Filtered air for a turbocharged diesel has to travel from a rubber elbow on the air cleaner to the compressor, under slight suction and with no dirt added on the way. Taking the centre of the compressor's mouth as datum, the pipe must end 10 mm in front of it and square to it, and begin 598 mm in front and 181 mm higher, in the same vertical plane, where the elbow's axis falls toward the compressor at 23.3°. The hoses at both ends have a 127 mm bore and lap 45 mm over the pipe, cleaner and compressor both ride on the engine and shake with it, and 300 pipes are needed a year.

Everything inside this pipe is already past the filter, so a flake of rust would go straight into the compressor wheel. That decides the material: 304 stainless tube, with no paint to peel.

Both ends lie in one vertical plane, so a single bend of 23.3° joins them. It is made over a mandrel at 254 mm radius, twice the tube's diameter, which keeps the bore round. There is no welded joint to leak.

The tube is 127 mm outside, to suit the hoses, with a 3 mm wall. The straights are about 403 and 117 mm long, so each 45 mm hose lap and its clamp sit on round, unbent tube.

The ends are plain. Suction pulls the hoses on, so they need no raised bead. The pipe weighs about 5.8 kg and hangs in its two hoses; as cleaner and compressor move together, it needs no bracket.

The part in FreeCAD (millimetres):

```python
"""Intake pipe. The origin is the centre of its upper end, in the elbow, with x toward the compressor and z up;
the centre of the compressor's mouth lies at (598, 0, -181)."""

import math

import FreeCAD as App
import Part
from FreeCAD import Vector

X = Vector(1, 0, 0)
Y = Vector(0, 1, 0)
Z = Vector(0, 0, 1)
MEMBER_TOP = 440
MOUNT_H = 70
SAE_X, SHAFT_H = -770, 400
AXIS_Z = MEMBER_TOP + MOUNT_H + SHAFT_H
TURBO_Y, TURBO_Z = -340, 390
TURBO_IN = Vector(470, TURBO_Y, TURBO_Z)
INTAKE_D = 127
CLEANER_X = -945
CLEANER_Z = 1540
CLEANER_TURN = -15


def piped(points, d, wall, bend):
    """Tube along two straight runs with a bend between them."""
    start, knee, end = points
    way_in = (knee - start).normalize()
    way_out = (end - knee).normalize()
    turn = way_in.getAngle(way_out)
    trim = bend * math.tan(turn / 2)
    axis = way_in.cross(way_out).normalize()
    bend_start = knee - way_in * trim
    centre = bend_start + axis.cross(way_in) * bend

    outer = Part.Face(Part.Wire(Part.makeCircle(d / 2, start, way_in)))
    inner = Part.Face(Part.Wire(Part.makeCircle(d / 2 - wall, start, way_in)))
    section = outer.cut(inner).Faces[0]
    bend_section = section.translated(bend_start - start)
    end_section = bend_section.rotated(centre, axis, math.degrees(turn))

    first_run = section.extrude(bend_start - start)
    elbow = bend_section.revolve(centre, axis, math.degrees(turn))
    last_run = end_section.extrude(end - knee - way_out * trim)
    return first_run.multiFuse([elbow, last_run])


ENGINE = Vector(SAE_X, 0, AXIS_Z)
turbo_in = ENGINE + TURBO_IN
PIPE_GAP = 10
PIPE_T = 3
INTAKE_BEND = 254
CLEANER_WAY = App.Rotation(Z, CLEANER_TURN).multVec(Y)
ELBOW_LEG = 150
INTAKE_CORNER = Vector(CLEANER_X, 0, CLEANER_Z) + CLEANER_WAY * (TURBO_Y / CLEANER_WAY.y)
INTAKE_KNEE = turbo_in - X * 180
INTAKE_WAY = (INTAKE_KNEE - INTAKE_CORNER).normalize()
INTAKE_ROUTE = [INTAKE_CORNER + INTAKE_WAY * ELBOW_LEG, INTAKE_KNEE, turbo_in - X * PIPE_GAP]

tube = piped([p - INTAKE_ROUTE[0] for p in INTAKE_ROUTE], INTAKE_D, PIPE_T, INTAKE_BEND)

result = tube
Part.show(result)
```
